Under the nose of a toy car, a 12 mm ball rolls against four 4 mm steel balls in a housing. This part closes the housing and is the surface that the steel balls run on. The datum is the housing's flat top and the ball's vertical axis.

- The car's circuit board lies 1.7 mm above the datum and backs this part.
- Steel balls: centres 6.1 mm from the axis, on the diagonals, with their tops just below the datum.
- The large ball's top is 1.2 mm below the datum.
- The housing's bore is 12.4 mm wide at the top. Its body is 16 mm across, with two 5.4 mm wide ears centred 8.3 mm left and right.
- A 2.2 mm screw passes down through each ear's centre.
- Each steel ball pushes up with 0.1 N in running and 6 N at worst.
- It must centre itself during hand assembly. 20,000 a year.

The steel balls need a smooth, flat race that works dry, and the board already gives stiffness. A moulded acetal plate that just fills the 1.7 mm gap is therefore enough: clamped between housing and board, it is squeezed and not bent.

Its outline follows the housing's body and ears, so nothing sticks out. Two 2.6 mm holes let the screws pass freely and pull the whole stack against the board.

To centre it, a pilot 12.2 mm across and 0.5 mm deep drops into the 12.4 mm bore. It stays 0.7 mm clear of the large ball. Four scallops of 2.15 mm radius are cut from it round the steel balls, so these touch only the flat face and can roll.

The model, in build123d:

```python
"""Caster cap. The race that the support balls bear on; a pilot sets it in the housing's bore.
z = 0 is the floor under the large ball; the datum, the housing's flat top, is at CASTER_TOP, 13.2 mm up."""

import math
from build123d import *

ON_BASE = (Align.CENTER, Align.CENTER, Align.MIN)
WHEEL_R = 21.5
MOTOR_H = 10
BOARD_T = 1.6
DECK = WHEEL_R - MOTOR_H / 2
BOARD_Z = DECK - BOARD_T
TAPPING_CLEAR = 2.6
BALL_D = 12
BALL_PLAY = 0.15
CASTER_D = 16
SUPPORT_D = 4
SUPPORT_R = 6.1
SUPPORT_PLAY = 0.15
SUPPORT_Z = BALL_D / 2 + math.sqrt(((BALL_D + SUPPORT_D) / 2) ** 2 - SUPPORT_R**2)
CASTER_TOP = SUPPORT_Z + SUPPORT_D / 2 + 0.05
CASTER_EAR_X = 8.3
CASTER_EAR_D = 5.4
CASTER_BLEND_R = 1
CAP_PILOT_H = 0.5


def level(z):
    return Plane.XY.offset(z)


def caster_outline(d=CASTER_D):
    """A round body with two ears blended into it."""
    with BuildSketch() as outline:
        Circle(d / 2)
        SlotCenterToCenter(2 * CASTER_EAR_X, CASTER_EAR_D)
        fillet([v for v in outline.vertices() if abs(v.X) < d / 2 and abs(v.Y) > 1], CASTER_BLEND_R)
    return outline.sketch


outline = caster_outline()
with BuildPart() as cap:
    extrude(outline.moved(Pos(0, 0, CASTER_TOP)), amount=BOARD_Z - CASTER_TOP)
    with BuildSketch(level(CASTER_TOP)):
        Circle(BALL_D / 2 + BALL_PLAY - 0.05)
        with PolarLocations(SUPPORT_R, 4, start_angle=45):
            Circle(SUPPORT_D / 2 + SUPPORT_PLAY, mode=Mode.SUBTRACT)
    extrude(amount=-CAP_PILOT_H)
    with GridLocations(2 * CASTER_EAR_X, 0, 2, 1):
        Cylinder(TAPPING_CLEAR / 2, BOARD_Z, align=ON_BASE, mode=Mode.SUBTRACT)

result = cap.part
```
